Between a lamp's circuit board and the aluminium plate that cools it we need a layer that fills the unevenness of both, passes 10 W and keeps the board's copper off the metal.

The board is 62 mm across with its four corners cut back by 14 mm. Four M3 screws pass through at (±20, ±20) from its centre and clamp the stack. The layer must not show beyond the board's edge, where tray screws with 5.5 mm heads sit at (±26.5, ±26.5). The lamp may reach 80 °C, and dew can get in. It should stay put while the board is being fitted. The drone has one of these; the yearly number is 2,000.

A firm, glass-reinforced silicone sheet with adhesive faces does all three jobs and needs no paste on the bench. It is cut on a steel-rule die, holes included.

The outline follows the board but stays 0.5 to 0.7 mm inside its edges, so a slightly crooked pad still doesn't show. That leaves about 3,300 mm². At 0.3 mm thick, and taking a modest 1 W/m K, 10 W cost 10 × 0.0003 / 0.0033 = 0.9 K, so a thinner or dearer sheet would gain little.

The screw holes are 3.4 mm, to clear M3, and the corners are rounded by 2 mm.

The part in build123d (millimetres):

```python
"""Thermal pad."""

from build123d import *

ROTORS = {  # name: side in x, side in y, hand (1 is anticlockwise from above), angle of the blades
    "front right": (-1, 1, 1, 3), "rear left": (1, -1, 1, -6),
    "rear right": (1, 1, -1, 7), "front left": (-1, -1, -1, 26)}
QUARTERS = [(i, j) for i, j, _, _ in ROTORS.values()]
M3_CLEAR = 3.4
LAMP_HALF = 31
LAMP_BEVEL = 14
LAMP_SCREW_XY = 20
THERMAL_T = 0.3
THERMAL_INSET = 0.5
BOARD_CORNER = 2
LAMP_SCREWS = [(x * LAMP_SCREW_XY, y * LAMP_SCREW_XY) for x, y in QUARTERS]


def both_sides(half):
    """A closed outline, anticlockwise, from its corners on the +y side, front to rear."""
    return [(x, -y) for x, y in half] + list(half[::-1])


def rounded(corners, radius=0):
    """A face through corners (x, y) or (x, y, radius)."""
    with BuildSketch(mode=Mode.PRIVATE) as sketch:
        Polygon(*[c[:2] for c in corners], align=None)
        for c in corners:
            if r := c[2] if len(c) > 2 else radius:
                fillet(sketch.vertices().sort_by_distance((c[0], c[1], 0))[0], r)
    return sketch.sketch


def lamp_corners(inset=0):
    """The corners are cut off, clear of the tray's screws."""
    a, b = LAMP_HALF - inset, LAMP_HALF - LAMP_BEVEL - inset
    return both_sides(((-a, b), (-b, a), (b, a), (a, b)))


def thermal_pad_corners():
    return [(x, y, BOARD_CORNER) for x, y in lamp_corners(THERMAL_INSET)]


outline = rounded(thermal_pad_corners())
thickness = THERMAL_T
cutouts = ()
holes = [(M3_CLEAR, LAMP_SCREWS)]

with BuildPart() as flat:
    with BuildSketch():
        add(outline)
        for cutout in cutouts:
            add(cutout, mode=Mode.SUBTRACT)
        for d, places in holes:
            with Locations(*places):
                Circle(d / 2, mode=Mode.SUBTRACT)
    extrude(amount=thickness)

result = flat.part
```
